Between a rectifier's ceramic insulator and its aluminium housing, one part must spread 78 W over the whole of a milled seat. From the housing's centre the seat is 36.3 mm square with 3.65 mm corners. Two hollows of 9.35 mm radius, centred at x = ±22.5 mm, cut into its sides, and their corners are also blended at 3.65 mm. The seat is 0.6 mm deep, and 0.1 mm of adhesive lies on it. The 39 mm square, 0.63 mm thick alumina plate is soldered on top; it overhangs the seat and must stay 0.8 mm or more above the surrounding floor. Its upper face carries copper 1.5 mm thick, in four pads 3.3 mm apart that cover about 790 mm² in all, and the soldered stack must stay flat as it cools. We need 30,000 a year.

Copper carries the heat sideways and takes solder, so I blank the part from copper strip.

The thickness follows from flatness. The alumina has 1.5 mm of copper above it, so 1.5 mm below balances the pull under the pads as the solder cools. Over the whole plate the balance is only partial: the pads cover about 790 mm², this part about 1,170 mm², and nothing opposes it across the gaps. The stack can therefore bow, and the adhesive under it is only 0.1 mm thick, so measure the bow on the first soldered stacks before ordering the blanking die. With 0.1 mm of adhesive in a 0.6 mm seat, the ceramic then stands 0.1 + 1.5 - 0.6 = 1.0 mm above the floor.

The outline follows the seat with 0.1 mm of play a side: 36.1 mm square, 3.55 mm corners and hollows of 9.45 mm radius. That leaves about 1,170 mm² for the adhesive, nearly the whole seat. Tumbling removes the blanking burr, which would otherwise bear on the ceramic or hold the part off its seat.

The part in OpenSCAD (millimetres):

```openscad
// Heat spreader. Backs the alumina, lifts its edge off the floor and shares the heat over the whole seat.

$fn = 96;

BODY = 45;  // across the base
CORNER_R = 8;
EAR_D = 10;
BOLT_PITCH = 45;
SEAT_INSET = 4.35;
SEAT_PLAY = 0.1;
COPPER_T = 1.5;

// The fluted square of the case, set in from the base's edge,
// with all its corners round enough for an end mill.
module seat_outline(inset) {
    r = CORNER_R - inset;
    offset(r = r) offset(delta = -r)
        difference() {
            square(BODY - 2 * inset, center = true);
            for (x = [-1, 1] * BOLT_PITCH / 2)
                translate([x, 0]) circle(r = EAR_D / 2 + inset);
        }
}

linear_extrude(height = COPPER_T)
    seat_outline(SEAT_INSET + SEAT_PLAY);
```
